The mechanism box of an outdoor breaker is closed from below by a 2 mm plate of about 3 kg on a foam gasket. This part gives the plate its seat and its screws across one end of the box.

- It lies against the inner face of the box's end wall, between two side bars 202 mm apart. Its lower face is level with theirs.
- Two M6 x 12 screws, 45 mm either side of the middle and 10 mm from the end wall. The wall runs on downward beside them, and a socket spanner about 15 mm across must pass.
- Under each head lie a 1.6 mm spring washer, the plate and a 2 mm stop ring, 10 mm across. The gasket is cut away round each ring, 10.2 mm wide and open toward the end wall, so the screws stand outside the seal.
- Room: 30 mm from the end wall and 22 mm high; a disc and a bearing boss lie beyond.
- IP54, with rain and dew. The plate comes off for service.
- Needed: 1,200 a year.

The screws stand outside the gasket's sealing line, and that settles most of this bar. Their holes must be blind, because a through thread would lead water past the seal into the box.

It is a 202 mm length of stainless flat bar, 20 x 15 mm, sawn, tapped and welded in. It needs no other machining.

The bar lies flat, 20 mm wide. The gasket's cut-out ends 10 + 5.1 = 15.1 mm from the end wall, which leaves 4.9 mm of foam on the metal. On a 15 mm width there would be none. With the screws 10 mm out, a 15 mm socket clears the wall by 2.5 mm.

The height of 15 mm holds the blind hole: 9 mm of thread, 3 mm of run-out and the drill's point come to 13.5 mm. The screw uses 12 - 1.6 - 2 - 2 = 6.4 mm of that thread.

The part in build123d (millimetres):

```python
"""End rim."""

import math
from build123d import *

O = (0, 0)
PITCH = {3: 0.5, 4: 0.7, 5: 0.8, 6: 1, 8: 1.25, 10: 1.5, 12: 1.75, 14: 1.5, 16: 2, 24: 3, 25: 1.5, 33: 1.5}
BOX_X = 104
HOOD_T = 3
INNER_X = BOX_X - HOOD_T
RIM_W = 15
RIM_H = 20
END_RIM_W, END_RIM_H = RIM_H, RIM_W  # the end rims lie flat, so that a socket spanner passes between their screws and the end plates
RIM_XS = (-45, 45)
UP = (Align.CENTER, Align.CENTER, Align.MIN)
CUT = Mode.SUBTRACT


def outline(*corners):
    """A face through corners (u, v), rounded where a radius follows."""
    with BuildSketch() as face:
        Polygon(*[c[:2] for c in corners], align=None)
        for radius in sorted({c[2] for c in corners if len(c) > 2}):
            spots = [c[:2] for c in corners if c[2:] == (radius,)]
            fillet([v for v in face.vertices() if any(math.dist((v.X, v.Y), s) < 1e-4 for s in spots)], radius)
    return face.sketch


def half(*corners):
    """The half section (r, z) of a round piece."""
    return Plane.XZ * outline(*corners)


def tap(plane, m, depth, *spots):
    """Blind threads, drilled three pitches deeper."""
    core, floor = (m - PITCH[m]) / 2, depth + 3 * PITCH[m]
    with BuildPart(mode=Mode.PRIVATE) as room:
        revolve(half(O, (m / 2, 0), (m / 2, -depth), (core, -depth), (core, -floor), (0, -floor - 0.6 * core)), Axis.Z)
    add([plane * Pos(*s) * room.part for s in spots or [O]], mode=CUT)


def facing(origin, way):
    return Plane(origin, x_dir=(0, 1, 0) if way[0] else (1, 0, 0), z_dir=way)


def below(z=0):
    return facing((0, 0, z), (0, 0, -1))


with BuildPart() as rim:
    Box(2 * INNER_X, END_RIM_W, END_RIM_H, align=UP)
    tap(below(), 6, 9, *[(x, 0) for x in RIM_XS])

result = rim.part
```
